- Links a thumb lever to a pinch arm in a solder-wire feeder, so that both swing together through 6 degrees.
- Datum: the feeder body's left face; x to the right.
- The body, 56.5 wide, has a 6.07 mm bore right through, with two oil holes. A screwed-on sheet closes its left end.
- A slot from x 7.5 to 19.5 holds the lever, 10 wide, centred at x 14.3.
- The pinch arm, 6 wide, sits outside the body from x 56.7 to 62.7.
- Lever and arm have 6.03 mm bores, and an M3 set screw each in the middle of their width, both from the same side.
- Torque: 0.6 N m from lever to arm. The arm presses the wire 37 mm from the axis.
- Flux fumes; 300 a year.

Bright 6 mm bar already has the diameter and finish for these bores, so the lathe only faces and chamfers it. Stainless 303 cuts easily and stands the fumes without plating, which would eat into the fit.

It is 62.7 mm long. It starts 1 mm inside the left face, so it can't rub on the closing sheet, and ends 1 mm beyond the arm.

Two flats, 0.5 deep and 4.5 long, lie under the set screws at x 14.3 and 59.7. They carry the torque, keep the screws' burrs away from the bores, and line up lever and arm because both are cut on the same side.

Twist is the thing to watch, as it softens the pinch. Over the 45 mm between the screws, 0.6 N m turns the bar by 0.003 rad, which is 0.1 mm at the wire.

CAD program (OpenSCAD, mm):

```openscad
// Lever shaft. It lies along z, which is the brief's x plus 6.5: the feeder body's left face is at z = 6.5.

$fn = 96;
eps = 0.01;

LEAD_IN = 0.5;
FEED_X = [6.5, 63];
PIVOT_D = 6;
LEVER_SLOT = [14, 26];
LEVER_W = 10;
END_PLAY = 0.2;
PINCH_T = 6;
PINCH_X0 = FEED_X[1] + END_PLAY;

LEVER_MID = LEVER_SLOT[1] - END_PLAY - LEVER_W / 2;
PIVOT_X = [FEED_X[0] + 1, PINCH_X0 + PINCH_T + 1];
PIVOT_GRUBS = [LEVER_MID, PINCH_X0 + PINCH_T / 2];
PIVOT_FLAT = 2.5;
PIVOT_FLAT_L = 4.5;

r = PIVOT_D / 2;
c = LEAD_IN;

// Revolves corners [radius, z] about z.
module turned(corners) {
    rotate_extrude() polygon(corners);
}

difference() {
    turned([
        [0, PIVOT_X[0]],
        [r - c, PIVOT_X[0]],
        [r, PIVOT_X[0] + c],
        [r, PIVOT_X[1] - c],
        [r - c, PIVOT_X[1]],
        [0, PIVOT_X[1]]
    ]);
    for (at = PIVOT_GRUBS)
        translate([PIVOT_FLAT, -PIVOT_D / 2, at - PIVOT_FLAT_L / 2])
            cube([r - PIVOT_FLAT + eps, PIVOT_D, PIVOT_FLAT_L]);
}
```
